People and trolleys go over these bars; thirty make up the walking surface of a pit cover, so we need 30,000 a year.

Each bar runs between two end bands whose inner faces are 463 mm apart, 468 mm between their centres. The bars lie at 15 mm pitch, flush with the rim, which is 27 mm above the frame's ledge. Cross members 6 mm in diameter pass below every bar and must stay 1 mm clear of the ledge. No slot between bars may exceed 16 mm.

A 3.3 kN wheel on 100 x 100 mm rests on at least six bars; design each for a sixth of it at mid-span, with no help from the others. All thirty together may weigh 9 kg. Outdoors, wet, no repainting.

Below the rim the cross members leave 20 mm, and a bar should use all of it, since strength grows with depth squared. The bar is a plain flat on edge, 20 x 3.5 mm and 463 mm long.

A sixth of the wheel is 550 N. It bends the bar with 550 x (468/4 - 100/8) = 57,500 Nmm on a modulus of 233 mm³, which is 246 MPa. S235 would yield, so the bar is S355. Thirty weigh 7.6 kg; at 5 mm thick they would weigh 10.9 kg. The slots come out at 11.5 mm.

There are no notches, as these would cut the depth where it counts. At 30,000 a year a cropping die pays: strip goes in, one bar comes off at each stroke, all of one length for the welding comb. The bars are galvanized after the leaf is welded.

CAD program (CadQuery, mm):

```python
"""Bearing bar. Origin at its middle; its top, at z = 10, lies flush with the rim."""

import cadquery as cq

SIZE = 520
SHEET = 3
GAP = 4  # beside and in front of each leaf
FLAT_T = 5  # side bars, end bands and lugs
BAR_T, BAR_H = 3.5, 20  # plain flat, flush with the top; the cross rods lie under it, 1 clear of the ledge
ROD_SET = 22
BAND_SET = 18  # from the axis of the leaf's hinge rod to the rear end band
HALF = SIZE / 2
INSIDE = HALF - SHEET
ROD_Y = HALF - ROD_SET
REACH = ROD_Y + INSIDE - GAP  # rod axis to the leaf's free end
BAR_L = REACH - BAND_SET - 2 * FLAT_T

result = cq.Workplane("XY").box(BAR_T, BAR_L, BAR_H)
```
